The motor driver board of a spin coater sheds about 2 W from its transistors. Design the piece that leads this heat into the steel floor of the cabinet.

- The board's underside is 8 mm above the floor.
- A soft insulating pad, 48 × 20 mm and 2.5 mm thick, goes between board and piece. It should be squeezed to 2 mm.
- The floor is 2 mm thick and has two 3.4 mm holes, 29 mm to either side of the pad's centre. They can be reached from below.
- Solder pins under the board limit the room to 80 × 30 mm, centred on the pad.
- Nothing may stand up beside the pad and touch the board.
- Dry air at 15 to 35 °C; 120 pieces a year.

The gap is 8 mm and the squeezed pad takes 2, so the piece is 6 mm thick. Metal should fill as much of the gap as possible, because it conducts far better than the pad. In aluminium 6061, 2 W crossing 6 mm under the pad's 960 mm² costs 2 × 0.006 / (167 × 0.00096), less than 0.1 °C.

A plain bar is enough. It is 20 mm wide like the pad, and sawn to 70 mm, so that both ends stick out beyond the pad's 48 mm. There it has two M3 threads, 58 mm apart. Screws from below pull the bar flat on the floor, and no screw head stands up toward the board.

Sawing, drilling and tapping need no special tools. Tumbling then takes off the burrs, which could cut the soft pad. In dry air the aluminium stays bare.

The model, in CadQuery:

```python
"""Heat bar. Leads the bridge transistors' heat into the chassis"""

import cadquery as cq

HEAT_BAR = (70, 20, 6)
HEAT_BAR_HOLES = 58

result = (
    cq.Workplane("XY")
    .box(*HEAT_BAR, centered=(True, True, False))
    .faces(">Z")
    .workplane(origin=(0, 0, 0))
    .rarray(HEAT_BAR_HOLES, 1, 2, 1)
    .hole(3)  # M3
)
```
